Design the arm that carries a folding quadcopter's front left motor; mm from the hinge axis, x along the arm, y toward the body when folded, z from the ledge below. At the root it encloses a fixed cam (flange 15.6 with a 154° notch in its rim for a lug on the arm, ring 13.1, 3.7 high), a 13 follower that must turn with the arm, a 7.2 spring pushing up with 41 N, and a 3 pin whose 7 head bears down at z 10.4; above, it turns in a 12.6 bearing from z 13.7 to 17.2, through which the motor's supply lead leaves. The motor (base 20, four M2 screws on a 12 circle) sits at x 111.5, z 9.5, and lifts 2.6 N; a 40 x 10 speed controller lies at x 66 above a screwed bottom cover. Body walls stop the arm at y 12.1 beside the motor when folded, and on its other flank at x 8.8 to 11.2 after 123°. It takes knocks; 50,000 yearly.

Knocks, more than lift, choose the material: PC-ABS, tougher than plain ABS. The arm is injection moulded as a channel open below. That draws straight from the mould and leaves room for controller and leads.

- **Beam.** Lift gives 2.6 x 0.1115 = 0.29 N m at the hinge and nothing at the motor. So the arm tapers from 15.6 to 13 mm wide, and its side walls from about 2.4 to 1.3 mm, under a 1.5 mm roof.
- **Root.** A 13.4 mm cup holds cam, follower and spring. Two 2 mm keys turn the follower. A 1.1 mm partition lies between the spring and the pin's head, so their forces close within the root.
- **Neck.** It is 12.4 mm outside and 10 mm inside. The lead leaves on the axis, so folding only twists it.
- **Motor pod.** A recess 20.9 mm wide and 4.1 mm deep surrounds the base on a 1.3 mm ribbed floor. A small pad on its side meets the body when folded.

The part in FreeCAD (millimetres):

```python
"""Front left arm."""

import math
import FreeCAD as App
import Part
from FreeCAD import Vector

WALL = 1.2
DRAFT = 1.0
FINE_DRAFT = 0.5
SHUT_DRAFT = 3.0  # where the halves of a mould shut on each other
LEAN = math.tan(math.radians(DRAFT))
GAP = 0.1
LEAD_IN = 0.4
PILOT = 1.65
BOSS = 4.4
SMALL_PILOT = 1.3
SMALL_BOSS = 3.6
DECK_Z = 37.0
RIM_Z = 54.5
WAIST_X = 22.3
FRONT_HINGE, FRONT_REACH, FRONT_STOW, FRONT_FOLD = (32.3, -45.2, DECK_Z), 111.5, 89.0, 123.0
ROOT_D, ROOT_Z, CUP_D = 16.0, (1.3, 13.6), 13.4
ARM_HALF = (7.8, 6.5)  # half width at the root and at the motor
ARM_BEVEL = 1.6
CHANNEL_HALF, ARM_ROOF = 5.35, 1.5  # the walls thicken toward the root
FRONT_ROWS = [(0, 2.8, 13.6), (26, 2.8, 13.6), (31, 6, 13.6), (FRONT_REACH, 6, 13.6)]  # along, underside, top
POD_D, POD_BORE, POD_DEPTH, POD_FLOOR = 23.5, 20.9, 4.1, 1.3
COVER_FROM, COVER_SCREWS, COVER_WELL = 10.0, (21, 70), 1.4  # screws count back from the motor
LEAD_WAY = (3.9, 7.2, 5.4)  # from the channel into the neck: from, to, width
SADDLE_AT, SADDLE_Z, SLEEVE_SIZE = 21.0, 5.9, (4.0, 3.3, 4.0)  # the lead's sleeve: outside, inside, length
ESC_AT, ESC_SIZE, ESC_Z = 45.5, (40, 10, 0.8), 2.35
PIN_L = 12.0
PIN_SUNK = 1.6
PIN_SEAT = 3.15
CUP_Z, HEAD_Z = 9.3, PIN_L - PIN_SUNK  # the partition between cup and neck
NECK_D = 12.4
NECK_BORE = 10.0
NECK_Z = 17.2
CAM_HUB_Z = 2.8
CAM_TOP = 3.7
CAM_SWING, LUG_PLAY = 77.0, 4.0  # half the angle of the notch for the root's lug; the body stops the arm this much sooner
KEY_W, KEY_R, SLEEVE_D = 2.0, 5.4, 5.0
MOTOR_PCD = 12.0


def oblong(x0, x1, y0, y1, z, inset=0.0):
    """The corners of a rectangle at a height, drawn in by inset."""
    x0, x1, y0, y1 = *sorted((x0, x1)), *sorted((y0, y1))
    x0, x1, y0, y1 = x0 + inset, x1 - inset, y0 + inset, y1 - inset
    return [Vector(x0, y0, z), Vector(x1, y0, z), Vector(x1, y1, z), Vector(x0, y1, z)]


def polygon(points):
    return Part.Face(Part.makePolygon([*points, points[0]]))


def flat_sided(sections):
    """A solid with flat sides through a row of polygons."""
    faces = [polygon(sections[0][::-1]), polygon(sections[-1])]
    for a, b in zip(sections, sections[1:]):
        faces += [polygon([a[k - 1], a[k], b[k], b[k - 1]]) for k in range(len(a))]
    return Part.Solid(Part.Shell(faces)).removeSplitter()


def pad(x0, x1, y0, y1, z0, z1, draft=DRAFT):
    """A block from z0 to z1; it narrows toward z1 by the draft."""
    inset = abs(z1 - z0) * math.tan(math.radians(draft))
    sections = [oblong(x0, x1, y0, y1, z0), oblong(x0, x1, y0, y1, z1, inset)]
    return flat_sided(sections if z1 > z0 else sections[::-1])


def cone(x, d, z0, z1, draft=FINE_DRAFT, seam=0):
    """A round boss or hole, d across at z0, that narrows toward z1 by the draft. seam: the angle at which its face closes."""
    r0, r1 = d / 2, d / 2 - abs(z1 - z0) * math.tan(math.radians(draft))
    if z1 < z0:
        z0, z1, r0, r1 = z1, z0, r1, r0
    base = Vector(x, 0, z0)
    return Part.makeCone(r0, r1, z1 - z0, base).rotated(base, Vector(0, 0, 1), seam)


def sector(r0, r1, z0, z1, start, end):
    """Part of a ring round z, between two angles."""
    corners = [Vector(*polar(r, start), z) for r, z in ((r0, z0), (r1, z0), (r1, z1), (r0, z1))]
    return polygon(corners).revolve(Vector(0, 0, 0), Vector(0, 0, 1), end - start)


def polar(r, angle, origin=(0, 0)):
    return origin[0] + r * math.cos(math.radians(angle)), origin[1] + r * math.sin(math.radians(angle))


def between(rows, at):
    """The row at a place between the given ones, on straight lines."""
    a, b = next((a, b) for a, b in zip(rows, rows[1:]) if at <= b[0] or b is rows[-1])
    return [u + (v - u) * (at - a[0]) / (b[0] - a[0]) for u, v in zip(a, b)]


def rim_inset(z):
    return (RIM_Z - z) * LEAN


def arm_half(along, z, reach):
    """Half the width of an arm at a place and a height."""
    return between([(0, ARM_HALF[0]), (reach, ARM_HALF[1])], along)[1] - (z - ROOT_Z[0]) * LEAN


def arm_section(along, under, top, reach, depth=0.0):
    """Across the arm: drafted sides and bevelled top edges. At depth 0 it is the outside, at 1 the channel, which is open below."""
    under, top, bevel = under - bool(depth), top - depth * ARM_ROOF, ARM_BEVEL - 0.8 * depth
    wall = depth * (arm_half(along, ROOT_Z[0], reach) - CHANNEL_HALF)
    half = [(arm_half(along, under, reach) - wall, under), (arm_half(along, top - bevel, reach) - wall, top - bevel), (arm_half(along, top, reach) - wall - bevel, top)]
    return [Vector(along, y, z) for y, z in half] + [Vector(along, -y, z) for y, z in reversed(half)]


def arm_beam(rows, depth=0.0):
    return flat_sided([arm_section(*row, rows[-1][0], depth) for row in rows])


def motor_seat(rows):
    return rows[-1][2] - POD_DEPTH


def saddle_z(rows):
    return between(rows, SADDLE_AT)[1] + SADDLE_Z


def motor_holes(x=0.0):
    return [polar(MOTOR_PCD / 2, 45 + 90 * k, (x, 0)) for k in range(4)]


def pod_notch(rows):
    """Where the motor's leads enter the channel"""
    reach, under, top = rows[-1]
    return pad(reach - POD_D / 2 - 1, reach - 7.5, -2.6, 2.6, under - 1, top - ARM_ROOF - GAP)


def lead_way():
    """A slot through the cup's wall and the partition, by which the lead rises from the channel into the neck"""
    x0, x1, width = LEAD_WAY
    roof = ROOT_Z[1] - ARM_ROOF
    ceiling = [(x0, 0), (COVER_FROM, 0), (COVER_FROM, roof), (x1, roof), (x0, ROOT_Z[1] + 0.7)]
    way = (x0, COVER_FROM, -width / 2, width / 2)
    inset = CUP_Z * LEAN
    top_inset = inset + (NECK_Z - CUP_Z) * math.tan(math.radians(SHUT_DRAFT))
    slot = flat_sided([oblong(*way, 0), oblong(*way, CUP_Z, inset), oblong(*way, NECK_Z, top_inset)])
    return slot.common(polygon([Vector(x, -width, z) for x, z in ceiling]).extrude(Vector(0, 2 * width, 0)))


def saddle_seat(z):
    """The round seat of the lead's sleeve, open below"""
    x, r = SADDLE_AT - 1, (SLEEVE_SIZE[0] + 0.04) / 2
    mouth = r + 2 * math.tan(math.radians(3))
    left, right = Vector(x, -r, z), Vector(x, r, z)
    arc = Part.Arc(left, Vector(x, 0, z + r), right).toShape()
    sides = Part.makePolygon([right, Vector(x, mouth, z - 2), Vector(x, -mouth, z - 2), left])
    return Part.Face(Part.Wire([arc, *sides.Edges])).extrude(Vector(2, 0, 0))


def arm(rows, fold, inward, stop):
    """An arm along +x from its hinge. inward: the side, in y, that faces the body; stop: how far the pad on the pod reaches toward it."""
    reach, under, top = rows[-1]
    seat = motor_seat(rows)
    core = arm_beam(rows, 0.5)
    part = arm_beam(rows).cut(arm_beam(rows, 1))
    part = part.fuse([
        cone(0, ROOT_D, rows[0][1], ROOT_Z[1], DRAFT),
        cone(0, ROOT_D, rows[0][1], ROOT_Z[0], DRAFT),
        cone(reach, POD_D, under, top, DRAFT, 180),
    ]).removeSplitter()
    # Inside the channel, root and pod lean the other way
    for x, d, z0, z1, seam in ((0, ROOT_D, ROOT_Z[1], rows[0][1], 180), (reach, POD_D, top, under, 0)):
        inner = cone(x, d + GAP + 2 * (z0 - z1) * LEAN, z0, z1, DRAFT, seam).common(core)
        part = part.fuse(inner).removeSplitter()
    part = part.fuse(pad(reach - 1, reach + 1, inward * (POD_D / 2 - 1), inward * stop, under, under + 4)).removeSplitter()

    # The root is a cup with two keys for the follower and a sleeve for the pin, under a hollow neck
    shoulder = NECK_Z - LEAD_IN
    neck = Part.makeCylinder(NECK_D / 2, shoulder - ROOT_Z[1], Vector(0, 0, ROOT_Z[1]))
    part = part.fuse(neck).fuse(cone(0, NECK_D, shoulder, NECK_Z, 40)).removeSplitter()
    part = part.cut(cone(0, NECK_BORE, NECK_Z, HEAD_Z))
    part = part.cut(cone(0, NECK_BORE + 2 * 0.3, NECK_Z, NECK_Z - 1.2 * 0.3, 45))
    part = part.cut(cone(0, CUP_D, ROOT_Z[0], CUP_Z))
    for side in (1, -1):
        key = pad(-KEY_W / 2, KEY_W / 2, side * KEY_R, side * (CUP_D / 2 + 0.6), CUP_Z + 0.5, CAM_TOP + 0.15, FINE_DRAFT)
        part = part.fuse(key)
    sleeve_end = CAM_HUB_Z + 0.3
    shoulder = sleeve_end + 0.3
    shoulder_d = SLEEVE_D - 2 * (CUP_Z + 0.5 - shoulder) * math.tan(math.radians(FINE_DRAFT))
    part = part.fuse(cone(0, SLEEVE_D, CUP_Z + 0.5, shoulder))
    part = part.fuse(cone(0, shoulder_d, shoulder, sleeve_end, 40)).removeSplitter()
    part = part.cut(cone(0, PIN_SEAT + 0.14, HEAD_Z, CAM_HUB_Z))

    # A lug in the cam's notch keeps the loose cartridge near the folded angle, ready to go in
    half = CAM_SWING - fold / 2 - LUG_PLAY
    part = part.fuse(sector(CUP_D / 2 + 0.15, ROOT_D / 2 - 0.15, 0.25, ROOT_Z[0], 180 - half, 180 + half)).removeSplitter()

    # The pod: motor seat above, ribs and screw heads below
    part = part.cut(cone(reach, POD_BORE, top, seat, DRAFT, 180))
    part = part.cut(cone(reach, POD_BORE, under, seat - POD_FLOOR, DRAFT, 180))
    for rib in ((reach - 7, reach + POD_BORE / 2 + 0.3, -0.5, 0.5), (reach - 0.5, reach + 0.5, -POD_BORE / 2 - 0.3, POD_BORE / 2 + 0.3)):
        part = part.fuse(pad(*rib, seat - POD_FLOOR / 2, seat - POD_FLOOR - 0.9)).removeSplitter()
    part = part.cut(Part.makeCylinder(3, top - under, Vector(reach, 0, under)))
    for x, y in motor_holes(reach):
        part = part.cut(Part.makeCylinder(2.3 / 2, top - under, Vector(x, y, under)))
    part = part.cut(pod_notch(rows)).cut(lead_way()).removeSplitter()

    # A saddle for the lead's sleeve, and bosses for the cover and the speed controller
    z, half = saddle_z(rows), ARM_HALF[0] - 0.9
    saddle = pad(SADDLE_AT - 0.6, SADDLE_AT + 0.6, -half, half, ROOT_Z[1], z - 1.5, FINE_DRAFT).common(core)
    part = part.fuse(saddle).removeSplitter().cut(saddle_seat(z))
    for s, d, hole, z in (*((reach - u, BOSS, PILOT, under + COVER_WELL) for u in COVER_SCREWS), (reach - ESC_AT, SMALL_BOSS, SMALL_PILOT, under + ESC_Z + ESC_SIZE[2])):
        roof = between(rows, s)[2]
        part = part.fuse(cone(s, d, roof - WALL / 2, z))
        # Cored holes for thread-forming screws, open at z
        part = part.cut(cone(s, hole + 0.005 * abs(roof - 1 - z), z, roof - 1))
    return part.removeSplitter()


FRONT_MOTOR = polar(FRONT_REACH, FRONT_STOW, FRONT_HINGE)

result = arm(FRONT_ROWS, FRONT_FOLD, 1, FRONT_MOTOR[0] - WAIST_X + rim_inset(DECK_Z + FRONT_ROWS[-1][1]) - 0.03)
Part.show(result)
```
